A robot's side brush sits at the end of a swinging gear case. This part closes the case and is also its bearing on a fixed, greased 4 mm steel pin. Datum: pin axis, x to the brush, z = 0 at the case's rim.

- The case swings 69 degrees and rises 3.5 mm; a fixed stop lies at z = 37.7.
- A drive sector with an 8.4 mm bore turns on this part, z = 1.8 to 5.8. Above it sit a torsion spring, 10 mm inside, and a push-on ring for an 8 mm shaft. One spring leg, at x = 5.5, pushes towards +x at z = 6.7. The sector swings the case out only through this spring, which lets it fold back 35 degrees, and in by a finger whose face lies at y = 8.2, up to x = 15.
- Gear motor at x = 13.2, shaft down, face at z = 4.2, M1.6 threads at y = ±4.5.
- Idler pin, 2 mm, at x = 26.4, ending at z = 2.7.
- Brush spindle at x = 39.6: journal 8 mm, to z = 1.6.
- The gears on the idler pin and the spindle end below the lid, at z = -1.1.
- Case screws, 2.2 mm, at (19.8, 8.4) and (33, -8.4).
- Bristles reach 65 mm from the spindle. 300,000 a year.

Bristle tips run 105 mm from the pivot, so any tilt there shows on the floor. I give the lid a hub 34 mm long in all. With 0.2 mm of play on the pin, the tips move by 0.2 x 105 / 34 = 0.6 mm. The hub ends at z = 34, which leaves the 3.5 mm of lift and 0.2 to spare.

The bore is drilled after moulding, because draft over 34 mm would widen it by 0.7. Unfilled nylon suits a part that slides on greased steel and has a sector turning on it. Outside, the hub starts at 8.2 mm and tapers with its draft, to about 8 where the ring grips.

The plate is 1.6 mm. A hollow platform lifts the motor to its height with a 1.8 mm face. Its side, at y = 8.2, takes the push of the sector's finger. The idler pin ends in a blind boss, so it cannot work out, and a 3.3 mm post at (7.6, -7.9) takes the spring's leg.

The part in OpenSCAD (millimetres):

```openscad
// Side brush lid. The case's rim, z = 0 in the brief, lies at z = 24 here.

$fn = 96;
eps = 0.01;

DRAFT = 0.6;
THIN = 1.8;
PLAY = 0.2;  // across a running fit
SMALL_CLEAR = 2.5;
SMALL_BOSS = 4.8;
GUIDE_D = 4;
GUIDE_BORE = GUIDE_D + PLAY;
TRAIN_GEAR = [0.6, 22, 0];
TRAIN_STEP = TRAIN_GEAR[0] * TRAIN_GEAR[1];
N20_HOLES = 4.5;
SIDE_ARM = 3 * TRAIN_STEP;
SIDE_CASE_Z = 16;
SIDE_LID_Z = 24;
SIDE_MOTOR_Z = 28.2;
SIDE_HUB_TOP = 58;
SECTOR_Z = [25.8, 29.8];
GIVE_R = 5.5;
GIVE_WIRE = 1;
GIVE_LEG = 10.5;
SIDE_SCREWS = [[19.8, 8.4], [33, -8.4]];

SIDE_GEARS = [for (k = [1, 2, 3]) [TRAIN_STEP * k, 0]];
SIDE_PIN_Z = SIDE_CASE_Z + 0.7;
SIDE_MOUNT = [12.4, 16.4];
GIVE_POST = 3.2;
// the spring's leg lies against it
GIVE_POST_AT = [GIVE_R + (GIVE_WIRE + GIVE_POST) / 2, 2.6 - GIVE_LEG];
GIVE_Z = SECTOR_Z[1] + 0.9;

MOTOR_POCKET = [9, 13.2];
MOTOR_POCKET_R = 2.4;

top = SIDE_LID_Z + 1.6;

module side_outline() {
    hull()
        for (x = [0, SIDE_ARM])
            translate([x, 0]) circle(d = 19.4);
}

module tile(size, r) {
    offset(r = r) square([size[0] - 2 * r, size[1] - 2 * r], center = true);
}

module prism(z0, z1) {
    translate([0, 0, z0]) linear_extrude(z1 - z0) children();
}

// A round of diameter d at z0, drawn out to z1 and narrowing by the draft.
// Its root reaches eps behind z0.
module taper(d, z0, z1) {
    h = abs(z1 - z0);
    translate([0, 0, z0])
        mirror([0, 0, z1 < z0 ? 1 : 0])
            translate([0, 0, -eps])
                cylinder(h = h + eps, r1 = d / 2 + eps * tan(DRAFT), r2 = d / 2 - h * tan(DRAFT));
}

module bore(d, spots, z0, z1) {
    for (spot = spots)
        translate([spot[0], spot[1], z0 - eps])
            cylinder(h = z1 - z0 + 2 * eps, d = d);
}

// A chamfer at the mouth z of a hole that runs up.
module lead_in(d, z, size = 0.4) {
    translate([0, 0, z - eps])
        cylinder(h = size + 0.2 + eps, r1 = d / 2 + size + eps, r2 = d / 2 - 0.2);
}

module motor_pocket() {
    translate(SIDE_GEARS[0])
        hull()
            for (x = [-1, 1], y = [-1, 1])
                translate([x * (MOTOR_POCKET[0] / 2 - MOTOR_POCKET_R), y * (MOTOR_POCKET[1] / 2 - MOTOR_POCKET_R)])
                    taper(2 * MOTOR_POCKET_R, SIDE_LID_Z, SIDE_MOTOR_Z - THIN);
}

difference() {
    union() {
        prism(SIDE_LID_Z, top) {
            side_outline();
            for (spot = SIDE_SCREWS)
                translate(spot) circle(d = SMALL_BOSS + 0.6);
        }
        prism(SIDE_LID_Z, SECTOR_Z[0]) circle(d = 11);
        taper(8.2, top, SIDE_HUB_TOP);
        prism(SIDE_LID_Z, SIDE_MOTOR_Z) translate(SIDE_GEARS[0]) tile(SIDE_MOUNT, 4);
        translate(GIVE_POST_AT) taper(GIVE_POST + 0.1, top, GIVE_Z + 1.6);
        translate(SIDE_GEARS[2]) taper(11, SIDE_LID_Z, 23.1);
        translate(SIDE_GEARS[1]) {
            taper(4.6, SIDE_LID_Z, 23.1);
            taper(4.6, top, SIDE_PIN_Z + 11.4);
        }
    }
    motor_pocket();
    // blind, to shut the pin in
    translate([SIDE_GEARS[1][0], SIDE_GEARS[1][1], 23])
        cylinder(h = SIDE_PIN_Z + 10.2 - 23, d = 2.05);
    bore(8 + PLAY, [SIDE_GEARS[2]], 23, top);
    bore(GUIDE_BORE, [[0, 0]], SIDE_LID_Z, SIDE_HUB_TOP);  // drilled
    lead_in(GUIDE_BORE, SIDE_LID_Z);
    bore(4.2, [SIDE_GEARS[0]], SIDE_LID_Z, SIDE_MOTOR_Z);
    bore(1.8, [[TRAIN_STEP, N20_HOLES], [TRAIN_STEP, -N20_HOLES]], SIDE_LID_Z, SIDE_MOTOR_Z);
    bore(SMALL_CLEAR, SIDE_SCREWS, SIDE_LID_Z, top);
}
```
